Insulating cover over three cable clamps at one end of a contactor. Datum: its open side y = 0; z from the panel; x from the centre.

- Clamps at x = 0 and ±34, axes at y = 10.5. Each is 21.8 mm wide at mid-length, narrowing by 1.5° a side toward both ends, 20 long, and starts at z = 42.5. Its M10 screw, when backed out, ends at z = 127.3; it must then push against the cover to drive the clamp home. A 4 mm key comes from the front.
- Cables enter along y: 120 mm² at z = 69 to 85, 50 mm² at z = 53 to 64.
- A screwdriver must reach small screws at x = -17.5 and 15.5, y = 14, behind the cover.
- Hot gas enters at x = ±15.4, z = 78 to 105. It must leave toward the back, apart from the clamps.
- A floor is welded on by wedge tongues, 3 mm high and 1.2 at the root, round mouths of 22.4 x 88 mm.
- Room: z = 40 to 150, y to 32.
- Finger-safe from the front; 60,000 a year.

Everything opens either toward the floor or outward, so a two-plate injection mould forms it; PA6-GF30 V0 resists flame and welds well.

Each clamp has a closed cell, 22.4 mm wide at the mouth, at least 0.2 mm clear a side, under a 2.7 mm roof. Two ribs stand just ahead of the screw's end, 4 mm off its axis. The screw backs against them, and the key passes between. The key slots are 5.7 mm wide, too narrow for a finger.

Between the cells run two grooves, 8.8 mm wide. Their floors slope from 2.5 mm deep at the front to 13 mm at the back, and they guide a screwdriver to the small screws at about 6°. The space under each groove becomes a gas duct, 7.8 mm wide, with a 4 x 22 mm vent near the back.

Cable entries are 19 x 16.5 and 18 x 12 mm, the second with a 3 mm arch added at its back. A step 0.9 mm wide and 3 deep round each mouth takes the weld tongue, which melts 0.3 mm into it at the root.

CAD program (build123d, mm):

```python
"""Shroud. Here y runs from the contactor's middle: the open side, the brief's y = 0, lies at y = 55.5."""

from build123d import *

DRAFT = 0.5
PLAY = 0.3
SIDES = (1, -1)
HEIGHT, POLE_PITCH = 158, 34
POLES = (-POLE_PITCH, 0, POLE_PITCH)
PARTITIONS = (-POLE_PITCH / 2, POLE_PITCH / 2)
SKIN = 2
SHROUD, SHROUD_Z, SHROUD_Y, SHROUD_DRAFT = (95, 92.5), 86.25, 55.5, 3
SHROUD_BACK, SHROUD_FRONT = SHROUD_Z - SHROUD[1] / 2, SHROUD_Z + SHROUD[1] / 2
GROOVE_W, GROOVE_FRONT, GROOVE_BACK = 8.8, 2.5, 13
KEY_SLOT, KEY_SLOT_Z, CLAMP_Y = 5.7, 124, 66
FRONT_ENTRY, FRONT_ENTRY_Z, REAR_ENTRY, REAR_ENTRY_Z, ENTRY_ARCH = (19, 16.5), 77, (18, 12), 59, 3
CELL = (22.4, 88)
GROOVE_HOLLOW = 7.8
FLOOR_RIB_H = 3
WELD_STEP = 0.9
VENT = (4, 22)
VENT_Z = 62
CAGE_L = 20
SADDLE_T = 3
SADDLE_Z = 85.3
CLAMP_L = 39
SCREW_STOP = (2.2, 4)
SCREW_STOP_X = 4
UPWARD = Plane((0, 0, 0), x_dir=(-1, 0, 0), z_dir=(0, 1, 0))
CLAMP_Z = SADDLE_Z + SADDLE_T


def pad(size, places, start, end, radius=0, plane=Plane.XY, draft=DRAFT, mode=Mode.ADD):
    """Rectangles (w, h) or circles (d), sketched at start and extruded to end; they narrow by the draft."""
    with BuildSketch() as outline:
        if not isinstance(size, tuple):
            Circle(size / 2)
        elif radius:
            RectangleRounded(*size, radius)
        else:
            Rectangle(*size)
    feature = extrude(outline.sketch, abs(end - start), taper=draft, mode=Mode.PRIVATE)
    way = Rot(0 if end > start else 180, 0, 0)
    add([plane.location * Pos(u, v, start) * way * feature for u, v in places], mode=mode)


def pocket(*sizes, **options):
    pad(*sizes, **options, mode=Mode.SUBTRACT)


def prism(corners, plane, width, mode=Mode.ADD, draft=0):
    """A polygon, extruded to both sides of its plane."""
    with BuildSketch() as outline:
        Polygon(*corners, align=None)
    half = extrude(outline.sketch, width / 2, taper=draft, mode=Mode.PRIVATE)
    add(plane.location * (half + half.mirror(Plane.XY)), mode=mode)


def grown(size, by):
    return (size[0] + 2 * by, size[1] + 2 * by)


def at_poles(*levels):
    return [(x, level) for x in POLES for level in levels]


def groove_side(drop, y):
    """The side view of all between the grooves' sloping floor, lowered by drop, and the level y."""
    top = HEIGHT / 2 - drop
    return [(top - GROOVE_BACK, SHROUD_BACK), (top - GROOVE_FRONT, SHROUD_FRONT), (y, SHROUD_FRONT), (y, SHROUD_BACK)]


def shroud_cells():
    """A cell for each clamp, with two ribs that its screw backs against, and an exhaust duct under each groove."""
    roof = CLAMP_Y + CAGE_L / 2 + PLAY
    with BuildPart() as cells:
        pad((GROOVE_HOLLOW, CELL[1]), [(x, SHROUD_Z) for x in PARTITIONS], SHROUD_Y, HEIGHT / 2, plane=UPWARD)
        prism(groove_side(SKIN, SHROUD_Y), Plane.YZ, SHROUD[0], Mode.INTERSECT)
        pad(CELL, at_poles(SHROUD_Z), SHROUD_Y, roof, plane=UPWARD)
        ribs = [(x + s * SCREW_STOP_X, CLAMP_Z + CLAMP_L + SCREW_STOP[1] / 2) for x in POLES for s in SIDES]
        pocket(SCREW_STOP, ribs, roof, SHROUD_Y, plane=UPWARD)
        # A step round each cell's mouth takes the floor's weld tongue
        pad(grown(CELL, WELD_STEP), at_poles(SHROUD_Z), SHROUD_Y, SHROUD_Y + FLOOR_RIB_H, plane=UPWARD)
    return cells.part


top = HEIGHT / 2
with BuildPart() as grooves:
    pad((GROOVE_W, SHROUD[1] + 2), [(x, SHROUD_Z) for x in PARTITIONS], top, SHROUD_Y, plane=UPWARD)
    prism(groove_side(0, top), Plane.YZ, SHROUD[0], Mode.INTERSECT)
with BuildPart() as key_slots:
    with BuildSketch(Plane.XY.offset(KEY_SLOT_Z)):
        with Locations(*at_poles(top)):
            SlotCenterToCenter(2 * (top - CLAMP_Y), KEY_SLOT, rotation=90)
    extrude(amount=SHROUD_FRONT - KEY_SLOT_Z)
with BuildPart() as shroud:
    pad(SHROUD, [(0, SHROUD_Z)], SHROUD_Y, top, plane=UPWARD, draft=SHROUD_DRAFT)
    fillet(shroud.edges() - shroud.edges().group_by(Axis.Y)[0], 1)
    add([grooves.part, key_slots.part, shroud_cells()], mode=Mode.SUBTRACT)
    pocket(VENT, [(x, VENT_Z) for x in PARTITIONS], top, SHROUD_Y, 1, UPWARD)  # in the grooves' floors
    # Two cable entries a pole: for 120 mm2 in front, for 50 mm2 behind
    with BuildSketch(UPWARD.offset(top)):
        with Locations(*at_poles(FRONT_ENTRY_Z)):
            Rectangle(*FRONT_ENTRY)
        half, back, front = REAR_ENTRY[0] / 2, REAR_ENTRY_Z - REAR_ENTRY[1] / 2, REAR_ENTRY_Z + REAR_ENTRY[1] / 2
        for x in POLES:
            with BuildLine():
                Polyline((x + half, back), (x + half, front), (x - half, front), (x - half, back))
                ThreePointArc((x - half, back), (x, back - ENTRY_ARCH), (x + half, back))
            make_face()
    extrude(amount=-3, mode=Mode.SUBTRACT)

result = shroud.part
```
